This part closes the outer side of the right wheel gearbox, a swinging arm on a robot vacuum. Datum: pivot axis; x runs to the axle, z outward from the case's inboard face.

- Case: rim at z 13.5, radius 17.5 round the pivot and 25.5 round the axle; 1.75 mm pilot holes at (-11, 0), (21.9, ±14.2), (77, 20.6).
- x 0: 2 mm motor shaft to z 6.6; its pinion, to z 6.2, may creep off.
- x 15: 2 mm pin to z 14.8, gear to 10.2.
- x 32.5: 3 mm pin to z 21, gear to 15.8.
- x 59.7: axle bush, 10 mm diameter, z 15.6 to 21.6.
- Pivot saddle: 8.3 mm bore, z 18.6 to 21.3.
- Wheel: starts at z 20, hollow to z 24 within 31 mm of the axle, save for its 11 mm hub, which starts at z 22.9, and a 23 mm ring round that hub.
- Felt washer on the axle: 16 mm diameter, 1.8 mm thick, squeezed between hub and bush.

The tyre's 15 N at z 29 puts 25 N on the bush. Dusty; 50,000 yearly.

Everything this cover locates has to line up with the case, so all seats are in one ABS moulding with 1.8 mm walls.

The 3 mm pin and the bush reach past the 18 mm outer face. Their bosses therefore stand out into the wheel's hollow, the pin's to z 22.6, which leaves 1.4 mm to whatever starts at z 24. Inside, the pin bosses stop 0.2 mm short of the gears and set their end play.

A hollow collar, in line with the motor shaft, reaches in to z 6.9. The pinion can creep only 0.7 mm before it meets the collar.

An 8 mm stub turns in the saddle. Round the bush a 21.4 mm ring enters the wheel's 23 mm one by 1 mm, a labyrinth against hair.

Four thread-forming 2.2 mm screws go into the case's holes, with their heads sunk so that they clear the wheel.

CAD program (build123d, mm):

```python
"""Right arm cover."""

import math
from functools import cache
from build123d import *

DRAFT = 0.6
BIG = (2.9, 9.5)
SMALL = (2.6, 8)
TINY = (2.2, 6.5)
CLEAR = {BIG: 3.3, SMALL: 3, TINY: 2.6}
ARM_W = 18
ARM_SEAM = 13.5
ARM_STEP = 15.5
ARM_WALL = 1.8
ARM_HALF, ARM_LOBE = 17.5, 25.5
WHEEL_STAGES = [(0.5, 12, 48), (0.5, 14, 56), (0.8, 14, 54)]  # module, pinion, wheel
SHAFTS = [sum(m * (a + b) / 2 for m, a, b in WHEEL_STAGES[:k]) for k in range(4)]
ARM_L = SHAFTS[3]
ARM_SCREWS = [(-11, 0), (21.9, -14.2), (21.9, 14.2), (ARM_L + 17.3, 20.6)]
STUB_D = 8
BUSH_D = 10
BUSH_L = 6


def polar(r, degrees, about=(0, 0)):
    return (about[0] + r * math.cos(math.radians(degrees)), about[1] + r * math.sin(math.radians(degrees)))


def bearing(a, b):
    return math.degrees(math.atan2(b[1] - a[1], b[0] - a[0]))


def outline(*corners):
    """A polygon of (x, y) or (x, y, radius) corners."""
    points, ends = [Vector(c[0], c[1]) for c in corners], []
    for k, corner in enumerate(corners):
        p = points[k]
        a, b = (points[k - 1] - p).normalized(), (points[(k + 1) % len(points)] - p).normalized()
        r, half = corner[2] if len(corner) > 2 else 0, math.radians(a.get_angle(b)) / 2
        ends.append((p + a * (r / math.tan(half)), p + (a + b).normalized() * (r / math.sin(half) - r), p + b * (r / math.tan(half))) if r else (p, None, p))
    edges = []
    for k, (start, middle, end) in enumerate(ends):
        if middle is not None:
            edges.append(Edge.make_three_point_arc(start, middle, end))
        if (ends[(k + 1) % len(ends)][0] - end).length > 1e-6:
            edges.append(Edge.make_line(end, ends[(k + 1) % len(ends)][0]))
    return upright(Face(Wire(edges)))


def upright(face):
    return face if face.normal_at().Z > 0 else -face


def arcs(*runs):
    """A closed sketch: each run is a point to draw a line to, or a pair (through, to) for an arc."""
    here, edges = runs[0], []
    for run in [*runs[1:], runs[0]]:
        curved = isinstance(run[0], tuple)
        to = run[1] if curved else run
        if math.dist(here, to) > 1e-6:
            edges.append(Edge.make_three_point_arc(here, *run) if curved else Edge.make_line(here, to))
        here = to
    return upright(Face(Wire(edges)))


def disc(d, at=(0, 0)):
    return Pos(at[0], at[1]) * Face(Wire.make_circle(d / 2))


def link(a, ra, b, rb):
    """Two circles and their common tangents."""
    way, lean = bearing(a, b), math.degrees(math.acos((ra - rb) / math.dist(a, b)))
    return arcs(polar(ra, way + lean, a), (polar(ra, way + 180, a), polar(ra, way - lean, a)),
                polar(rb, way - lean, b), (polar(rb, way, b), polar(rb, way + lean, b)))


def prism(sketch, z0, z1, draft=DRAFT, on=Plane.XY):
    """The sketch at z0, extruded to z1 and narrowing that way by the draft."""
    solid = Solid.extrude(Pos(0, 0, z0) * sketch, (0, 0, z1 - z0))
    if draft:
        solid = solid.draft([f for f in solid.faces() if abs(f.normal_at().Z) < 0.01], Plane((0, 0, z0), z_dir=(0, 0, z1 - z0)), draft)
    return on.location * solid


def rounded(sketch, z0, z1, r, draft=DRAFT, on=Plane.XY):
    """A prism whose edges at z1 are rounded."""
    solid = prism(sketch, z0, z1, draft)
    return on.location * solid.fillet(r, [e for e in solid.edges() if level(z1)(e)])


def turned(*corners):
    """A section of (radius, z) corners, revolved about z."""
    return Solid.revolve(Plane((0, 0, 0), x_dir=(0, -1, 0), z_dir=(-1, 0, 0)).location * outline(*corners), 360, Axis.Z)


def pad(sketches, z0, z1, draft=DRAFT, on=Plane.XY, mode=Mode.ADD):
    add([prism(s, z0, z1, draft, on) for s in (sketches if isinstance(sketches, list) else [sketches])], mode=mode)


def pocket(sketches, z0, z1, draft=DRAFT, on=Plane.XY):
    pad(sketches, z0, z1, draft, on, Mode.SUBTRACT)


def slab(sketches, z0, z1, on=Plane.XY):
    pad(sketches, z0, z1, 0, on)


def cut(sketches, z0, z1, on=Plane.XY):
    pad(sketches, z0, z1, 0, on, Mode.SUBTRACT)


def level(*heights, axis="Z"):
    """Picks the edges that lie flat at one of these heights."""
    return lambda edge: any(all(abs(getattr(edge @ t, axis) - z) < 0.01 for t in (0, 0.3, 1)) for z in heights)


def discs(d, points):
    return [disc(d, p) for p in points]


def seats(points, d, mouth, floor, draft=0.8, on=Plane.XY):
    """Seats for pins and bushes: straight at the floor."""
    r, way = d / 2, math.copysign(1, floor - mouth)
    wide = r + (abs(floor - mouth) - 3) * math.tan(math.radians(draft))
    hole = turned((0, mouth), (wide + 0.3, mouth), (wide, mouth + 0.3 * way), (r, floor - 2.9 * way), (r, floor), (0, floor))
    add([on.location * Pos(p[0], p[1]) * hole for p in points], mode=Mode.SUBTRACT)


def arm_plan(inset):
    return [link((0, 0), ARM_HALF - inset, (ARM_L, 0), ARM_HALF - inset), disc(2 * (ARM_LOBE - inset), (ARM_L, 0))]


AT_SHAFT = [(x, 0) for x in SHAFTS]
WHEEL_PINS = (2, 3)
BUSH_Z = (-0.3, 15.6)
PIN_SEATS = [(-1.2, 15.4), (1, 21.5)]  # floors in case and cover, at least 0.5 further apart than the pin is long


@cache
def make_right_arm_cover():
    inner, nose = ARM_W - ARM_WALL, BUSH_Z[1] + BUSH_L
    with BuildPart() as p:
        pad([*arm_plan(0), disc(8.6, ARM_SCREWS[3])], ARM_SEAM, ARM_STEP, 1)
        pad([*arm_plan(0.25), disc(8.1, ARM_SCREWS[3])], ARM_STEP, ARM_W, 1)
        add([rounded(plan, ARM_SEAM, inner, ARM_WALL / 2) for plan in arm_plan(ARM_WALL)], mode=Mode.SUBTRACT)
        # Outer trunnion
        slab(disc(STUB_D + 4), inner + 1, ARM_W + 0.5)
        pad(disc(STUB_D), ARM_W, ARM_W + 4.5)
        # Collar that keeps the pinion on its shaft
        pad(disc(7), inner + 1, WHEEL_PINION_Z + WHEEL_PINION_W + 0.7)
        pocket(disc(4.2), WHEEL_PINION_Z + WHEEL_PINION_W, ARM_W + 2.8)
        # Bush boss, labyrinth ring, and bosses of pins and screws
        pad(disc(BUSH_D + 3.8, AT_SHAFT[3]), inner + 1, nose)
        slab(disc(BUSH_D + 3.6, AT_SHAFT[3]), inner + 1, BUSH_Z[1])
        slab(disc(21.4, AT_SHAFT[3]) - disc(19, AT_SHAFT[3]), ARM_W - 0.5, ARM_W + 3)
        pad(disc(5.2, AT_SHAFT[1]), inner + 1, 10.4)
        slab([disc(6.4, AT_SHAFT[2])], inner + 1, inner - 0.2)
        pad(disc(6.4, AT_SHAFT[2]), inner + 1, PIN_SEATS[1][1] + 1.1)
        slab(discs(6.2, ARM_SCREWS[:3]), inner + 1, ARM_SEAM)
        seats([AT_SHAFT[1]], WHEEL_PINS[0] + 0.02, 10.4, PIN_SEATS[0][1], 0.6)
        seats([AT_SHAFT[2]], WHEEL_PINS[1] + 0.02, inner - 0.2, PIN_SEATS[1][1], 0.6)
        seats(AT_SHAFT[3:], BUSH_D - 0.06, nose, BUSH_Z[1], 1)
        pocket(discs(4.6, ARM_SCREWS), ARM_W + 1, ARM_SEAM + 2)
        cut(discs(CLEAR[TINY], ARM_SCREWS), ARM_SEAM, ARM_W)
    return p.part


WHEEL_PINION_W, WHEEL_PINION_Z = 4, 2.2

result = make_right_arm_cover()
```
